A vanity drawer carries 300 N and has to pass a drain pipe. Design its bottom, 600 a year. Sizes are from the drawer's centre line and rear edge.

- The sides are 635 mm apart. The front wall's inner face is 388 mm from the rear edge. These three walls have grooves 6.5 mm high and 6 mm deep.
- A passage 95 mm wide and 248 mm long, open to the rear, must stay clear.
- Walls 12 mm thick stand on the bottom round that passage and along the rear edge. Their undersides have 2.1 mm bores 188.5 mm either side, 6 mm from the rear, and on the centre line, 254 mm from the rear.
- The drawer lies on two slide runners, 22 mm wide, close inside the sides. Nothing may project below the bottom there.
- Damp air.

The sheet must fill the grooves, rest on the runners and leave the pipe's way open. I use 6 mm plywood, which fits the 6.5 mm grooves even at its thickest. It measures 646 x 393.5 mm, so it enters each groove by 5.5 mm and keeps 0.5 mm free. For the damp air, the plywood must be bonded for humid conditions (EN 314-2 class 2), and the drawer is painted after the glue-up.

The passage is cut 95 mm wide and 248 mm long, with 8 mm inside corners left by the router. The underside stays flat, so the runners carry the bottom directly and the load doesn't hang on the groove lips.

Three holes of 3.4 mm, countersunk from below, take screws into the walls that stand on the sheet. They hold those walls while the glue sets. Glued on, the walls stiffen the sheet round the cut-out. Sag under the full 300 N should still be tested.

CAD program (OpenSCAD, mm):

```openscad
/*
Box bottom. Origin: on the centre line and the underside, at the front wall's outer face; y runs back to the rear edge at 400.
*/

$fn = 96;

WIDTH = 1504;
POST = 50;
LONG = WIDTH - 2 * POST;
BAY_W = (LONG - POST) / 2;
ROOM = 1;
SMALL_D = 3;
SMALL_CLEAR_D = 3.4;
WALL = 12;
BOTTOM_T = 6;
HOUSING = 6;
BOX_L = 400;
SLIDE_ROOM = 21;
NOTCH_W = 95;
NOTCH_L = 248;
NOTCH_R = 8;
INSIDE_W = BAY_W - 2 * SLIDE_ROOM;
TONGUE = HOUSING - ROOM / 2;
BACK_W = (INSIDE_W - NOTCH_W) / 2 - WALL;
BOTTOM_SCREWS = concat(
    [for (s = [-1, 1]) [s * (INSIDE_W - BACK_W) / 2, BOX_L - WALL / 2]],
    [[0, BOX_L - NOTCH_L - WALL / 2]]
);

eps = 0.01;

module notch() {
    translate([0, BOX_L, -eps])
        linear_extrude(height = BOTTOM_T + 2 * eps)
            offset(r = NOTCH_R)
                square([NOTCH_W - 2 * NOTCH_R, 2 * (NOTCH_L - NOTCH_R)], center = true);
}

// Countersunk from below
module screw_hole() {
    sink = SMALL_D - SMALL_CLEAR_D / 2;

    translate([0, 0, -eps]) {
        cylinder(d = SMALL_CLEAR_D, h = BOTTOM_T + 2 * eps);
        cylinder(r1 = SMALL_D + eps, r2 = SMALL_CLEAR_D / 2, h = sink + eps);
    }
}

module bottom() {
    difference() {
        translate([-INSIDE_W / 2 - TONGUE, WALL - TONGUE, 0])
            cube([INSIDE_W + 2 * TONGUE, BOX_L - WALL + TONGUE, BOTTOM_T]);

        notch();

        for (p = BOTTOM_SCREWS)
            translate(p)
                screw_hole();
    }
}

bottom();
```
